This is the top of a router's case; it closes the tub, lets out warm air from about 9 W and shows nine lamps. Dimensions in mm from the desk (z), the rear panel's face (y) and the centre line (x).
- Tub: rim at z 31.2. Its mouth runs from y 2.2 to 150.3, 102 either side at y 50, narrowing 6° a side. Three catches 5 wide at x 0 and ±32.4: undersides z 24, inner faces y 147.
- Board top at z 14, to be held down at four screws and at (1.8, 23.5). The 2.9 thread-forming screws come from below at (±70, 34) and (±56, 106) and reach z 23.2.
- Light guide: bar 1.6 thick, underside z 31, slots 2.6 x 2.2 at (±25, 124). Its nine pipes, up to 2.6 across, pitch 10 along y 124, end at z 36.8.

Overall height may not pass 42. We need 200,000 a year, for indoor use.

Bosses, snaps and vents in one thin shell suit a moulding in PC-ABS, with 2 mm walls.

Four 6 mm bosses reach down to the board's top. Their 2.4 mm pilots give the screws 9.2 mm of depth, and the same screws clamp the board. A slimmer pin presses on it at (1.8, 23.5).

Screws don't reach the front edge, so three loops 1.2 mm thick snap over the tub's catches there, with 0.6 mm of overlap. Eight short ribs drop 1.6 mm into the tub's mouth with 0.3 mm of clearance and locate the shell sideways.

Two 2 mm studs pass through the light guide's slots and are heat-staked into 3.4 mm heads, which saves two screws. The program draws them staked. The mould must make them plain 2 mm studs that reach 2.9 mm below the bar, to z 28.1, since the heads wouldn't pass the slots. The lamp holes are 3 mm.

The top carries a pattern of diamonds 0.6 mm deep. Smaller diamonds, 3.4 mm across the corners, go right through in alternate rows and open roughly 1,000 mm² for the air. They stay clear of the screw bosses.

CAD program (FreeCAD, mm):

```python
"""Cover."""

import FreeCAD as App
import Part
from FreeCAD import Vector
from math import cos, dist, radians, sin, tan

WIDTH, DEPTH, HEIGHT = 217.7, 155.5, 36.8
OVERHANG, COVER_CORNER = 1.5, 16  # of the cover, at the rear
NARROWING, FRONT_CORNER = 6, 50  # degrees a side toward the rounded front
FRONT = DEPTH - OVERHANG
BELLY_REAR, BELLY_CORNER = -11.5, 30  # the tub's rim, before the panel slices it
PANEL_WALL = 2.2
SEAM_Z = 31.2
EDGE_Z = 33.1
CROWN_SLOPE = 28
CROWN_R = 24
EDGE_CHAMFER = 0.5
COVER_WALL = 2
NECK = 3.7
DRAFT = 1
PLAY, SLACK = 0.2, 0.3  # round the light pipes, and where two pieces' tolerances add up
GROOVE_PITCH = 4.05
DIAMOND_PITCH, DIAMOND, DIAMOND_DEPTH, VENT, BORDER = 10.15, 7, 0.6, 3.4, 2.2  # diagonals
DIAMOND_ROWS, VENT_REACH = 23, 85  # how far the pattern runs forward and the vents sideways
RIB_SPACING, RIB_L, RIB_DROP = (9 * DIAMOND_PITCH, 4 * DIAMOND_PITCH), 7, 2  # the cover's locating ribs; trimming them to the crown leaves 1.6 of the drop
SCREWS = [(s * x, y) for s in (-1, 1) for x, y in ((70, 34), (56, 106))]
PILOT = 2.4
BOSS_D = 6
RIB = 1.3
STEADY_AT = (1.8, 23.5)
STEADY_PIN = 2.6
LATCHES, LATCH_PITCH, LATCH_Y, LATCH_Z = 3, 8 * GROOVE_PITCH, 147.6, 24  # along the front: the loops' outer face, the catches' underside
LOOP = (10, 1.2)
LOOP_EYE = (6, 3)
LOOP_BAR = 2.2
CATCH = 0.6
BOARD_Z = 14
LAMPS = 9
LAMP_PITCH = 10
LAMP_Y = 124
PIPE_D = 2.6
BAR_Z = 31
BAR_T = 1.6
STAKES, STUD_D, STAKE_D, STAKE_H = [(-25, LAMP_Y), (25, LAMP_Y)], 2, 3.4, 1
CORE_DRAFT = 0.55


def rounded(points, radii):
    """A closed outline with an arc at each corner."""
    arcs = []
    for i, (p, r) in enumerate(zip(points, radii)):
        a = (points[i - 1] - p).normalize()
        b = (points[(i + 1) % len(points)] - p).normalize()
        half = a.getAngle(b) / 2
        middle = (a + b).normalize() * (r / sin(half) - r)
        arcs.append((p + a * (r / tan(half)), p + middle, p + b * (r / tan(half))))
    edges = []
    for i, arc in enumerate(arcs):
        edges.append(Part.Arc(*arc).toShape())
        edges.append(Part.LineSegment(arc[2], arcs[(i + 1) % len(arcs)][0]).toShape())
    return Part.Wire(edges)


def plan(inset=0, rear=-OVERHANG, corner=COVER_CORNER):
    """The case seen from above."""
    slope, slant = tan(radians(NARROWING)), cos(radians(NARROWING))
    at_panel = WIDTH / 2 - corner + (corner - inset) / slant + (corner + rear) * slope
    side = [(at_panel - y * slope, y) for y in (rear + inset, FRONT - inset)]
    points = [Vector(x, y, 0) for x, y in [*side, *[(-x, y) for x, y in side[::-1]]]]
    back, front = corner - inset, FRONT_CORNER - inset
    return rounded(points, [back, front, front, back])


def rim(inset=0):
    return plan(inset, BELLY_REAR, BELLY_CORNER)


def trim_rear(shape, y):
    """Cut away what lies behind y."""
    return shape.cut(Part.makeBox(2 * WIDTH, DEPTH, 2 * HEIGHT, Vector(-WIDTH, y - DEPTH, 0)))


def prism(outline, z, height):
    return Part.Face(outline).extrude(Vector(0, 0, height)).translated(Vector(0, 0, z))


def tapered(inset, z, height, taper):
    """A prism on the plan that narrows upward."""
    bottom = plan(inset).translated(Vector(0, 0, z))
    top = plan(inset + height * tan(radians(taper))).translated(Vector(0, 0, z + height))
    return Part.makeLoft([bottom, top], True, True)


def flared(width, depth, height, draft):
    """A bar that widens upward on all sides."""
    growth = 2 * height * tan(radians(draft))
    sections = []
    for w, d, z in ((width, depth, 0), (width + growth, depth + growth, height)):
        corners = [(-w / 2, -d / 2), (w / 2, -d / 2), (w / 2, d / 2), (-w / 2, d / 2), (-w / 2, -d / 2)]
        sections.append(Part.makePolygon([Vector(x, y, z) for x, y in corners]))
    return Part.makeLoft(sections, True, True)


def crown(drop=0):
    """The cover's outer body, lowered by drop."""
    dome = tapered(0, EDGE_Z - drop, HEIGHT - EDGE_Z, 90 - CROWN_SLOPE)
    top = [e for e in dome.Edges if e.BoundBox.ZMin > HEIGHT - drop - 0.1]
    dome = dome.makeFillet(CROWN_R, top)
    return dome.fuse(prism(plan(), SEAM_Z - drop, EDGE_Z - SEAM_Z))


def diamonds(size, spots, z, height):
    r = size / 2
    prisms = []
    for x, y in spots:
        corners = [(x + r, y), (x, y + r), (x - r, y), (x, y - r), (x + r, y)]
        prisms.append(prism(Part.makePolygon([Vector(u, v, 0) for u, v in corners]), z, height))
    return trim_rear(Part.makeCompound(prisms), BORDER - OVERHANG)


field = prism(plan(BORDER), 0, 1)
lattice = [(row, (k + row % 2 / 2) * DIAMOND_PITCH, BORDER - OVERHANG + row * DIAMOND_PITCH / 2) for row in range(DIAMOND_ROWS) for k in range(-11, 11)]
lattice = [(row, (x, y)) for row, x, y in lattice if field.isInside(Vector(abs(x) + DIAMOND / 2, y + 0.5, 0.5), 1e-6, True)]
vents = [at for row, at in lattice if row % 2 == 0 and abs(at[0]) < VENT_REACH and min(dist(at, s) for s in SCREWS) > BOSS_D]

pattern = diamonds(DIAMOND, [at for row, at in lattice], EDGE_Z, 5).cut(crown(DIAMOND_DEPTH))

room = tapered(NECK, SEAM_Z, HEIGHT - SEAM_Z, DRAFT).common(crown(COVER_WALL))

# they locate the cover in the base
rib_z, rib_h = SEAM_Z - RIB_DROP, HEIGHT - SEAM_Z + RIB_DROP
bars = []
for s in (-1, 1):
    bars.append(flared(RIB, 2 * DEPTH, rib_h, DRAFT).translated(Vector(s * RIB_SPACING[0] / 2, FRONT / 2, rib_z)))
    bars.append(flared(WIDTH, RIB, rib_h, DRAFT).translated(Vector(0, FRONT / 2 + s * RIB_SPACING[1] / 2, rib_z)))
ribs = bars[0].multiFuse(bars[1:])
ribs = ribs.cut(tapered(NECK + RIB_L, rib_z, rib_h, DRAFT)).common(crown(COVER_WALL - 0.4))
base_opening = trim_rear(prism(rim(NECK + SLACK), rib_z - 1, RIB_DROP + 1), PANEL_WALL + SLACK)
base_wall = prism(plan(-1), rib_z - 1, RIB_DROP + 1).cut(base_opening)
ribs = ribs.cut(base_wall)

# they snap over the base's catches
loop = flared(*LOOP, HEIGHT - COVER_WALL - LATCH_Z + LOOP_BAR, CORE_DRAFT)
loop = loop.translated(Vector(0, LATCH_Y - LOOP[1] / 2, LATCH_Z - LOOP_BAR))
bottom_edges = [e for e in loop.Edges if e.BoundBox.ZMax < LATCH_Z - LOOP_BAR + 0.1]
loop = loop.makeChamfer(CATCH, [max(bottom_edges, key=lambda e: e.CenterOfMass.y)])
loop = loop.cut(
    Part.makeBox(LOOP_EYE[0], 5, LOOP_EYE[1], Vector(-LOOP_EYE[0] / 2, LATCH_Y - LOOP[1] - 0.5, LATCH_Z - 0.1))
)

cover = crown()
cover = cover.makeChamfer(EDGE_CHAMFER, [e for e in cover.Edges if e.BoundBox.ZMax < SEAM_Z + 0.1])
cover = cover.cut(room).fuse(ribs)
for i in range(LATCHES):
    cover = cover.fuse(loop.translated(Vector((i - (LATCHES - 1) / 2) * LATCH_PITCH, 0, 0)))

for x, y in SCREWS:  # screw bosses
    at = Vector(x, y, BOARD_Z)
    cover = cover.fuse(Part.makeCone(BOSS_D / 2, BOSS_D / 2 + 0.2, HEIGHT - BOARD_Z - 1.5, at))
    cover = cover.cut(Part.makeCone(PILOT / 2, PILOT / 2 - 0.2, HEIGHT - BOARD_Z - COVER_WALL - 0.5, at))

# it keeps the board down on its post
cover = cover.fuse(
    Part.makeCone(STEADY_PIN / 2, STEADY_PIN / 2 + 0.2, HEIGHT - BOARD_Z - 1.5, Vector(*STEADY_AT, BOARD_Z))
)

# studs for the light guide, drawn as staked; they are moulded straight, without the lower heads
for d, z, height in (
    (STAKE_D, BAR_Z + BAR_T, HEIGHT - BAR_Z - BAR_T - 1),
    (STUD_D, BAR_Z, BAR_T),
    (STAKE_D, BAR_Z - STAKE_H, STAKE_H),
):
    cover = cover.multiFuse([Part.makeCylinder(d / 2, height, Vector(x, y, z)) for x, y in STAKES])

pipe_holes = [
    Part.makeCylinder(
        PIPE_D / 2 + PLAY,
        2 * (COVER_WALL + 0.5),
        Vector((i - (LAMPS - 1) / 2) * LAMP_PITCH, LAMP_Y, HEIGHT - COVER_WALL - 0.5),
    )
    for i in range(LAMPS)
]
cover = cover.cut(Part.makeCompound(pipe_holes))
cover = cover.cut(pattern)
cover = cover.cut(diamonds(VENT, vents, SEAM_Z, HEIGHT - SEAM_Z))

result = cover.removeSplitter()
Part.show(result)
```
